The whistle cap of a kettle swings on this piece, inside a steel neck. The middle of the neck is the datum.

- Neck: two 1.5 mm stainless walls with 2.1 mm holes in line. At the holes the walls are 7.6 mm from the middle inside and 9.2 mm outside. Their outer faces are curved.
- Cap: two plastic cheeks, each 2.3 mm thick and centred 4.8 mm from the middle, with 2.2 mm holes. They swing 62°.
- Load: 190 N across the piece, shared by the cheeks, when a thumb pushes hard against the cap's stop.
- It must not work out, and nothing sharp may stand on the neck, where a hand or cloth passes.
- Steam and washing water.
- 100,000 are needed a year.

Each cheek brings 95 N, about 3.6 mm from the middle of the wall that carries it. On a 2 mm pin, with a section modulus of 0.785 mm³, that is about 440 MPa. Annealed 304 would stay bent, so the pin is cut from hard-drawn 304 wire. The wire has 0.1 mm of play in the neck and 0.2 mm in the cap, enough to slip in and swing.

A screw or a clip would stand out from the neck. Here both ends are peened over the walls instead, into heads 2.5 mm across and only 0.4 mm high. The heads follow the curve of the neck. Square rims would stand 0.4 mm proud, where a hand or cloth can catch, so the rims are rounded by 0.3 mm, which a cupped peening tool does in the same blow. They need no countersink, which would take metal from walls of 1.5 mm. One end of the wire is pointed before fitting, to find the holes.

The model, in CadQuery:

```python
"""Pivot pin. A pointed length of hard-drawn wire, peened over both walls of the neck."""

import cadquery as cq

NECK, NECK_R, NECK_CORNER = (26, 132), 57.5, 7  # the arc of its crown
NECK_W = 19
PIVOT, PIN_D = (78.5, 134), 2  # the pin's axis, from the same zero as NECK
PIN_HEAD_D, PIN_HEAD_H = 2.5, 0.4  # peened on the walls, not sunk in them
PIN_HEAD_EDGE = 0.3  # the heads' rims are rounded by the cupped peening tool


def neck_form(inset):
    """A disc with a rounded rim: the neck's outside, or, with a negative inset, the outer faces of the heads."""
    return (
        cq.Workplane("XZ", origin=(NECK[0] - PIVOT[0], 0, NECK[1] - PIVOT[1]))
        .cylinder(NECK_W - 2 * inset, NECK_R - inset)
        .edges("%CIRCLE")
        .fillet(NECK_CORNER - inset)
    )


pin = (
    cq.Workplane("XZ")
    .cylinder(2 * NECK_W, PIN_HEAD_D / 2)
    .cut(neck_form(0))
    .union(cq.Workplane("XZ").cylinder(2 * NECK_W, PIN_D / 2))
    .intersect(neck_form(-PIN_HEAD_H))
    .faces("<Y or >Y")
    .edges()
    .fillet(PIN_HEAD_EDGE)
)

result = pin
```
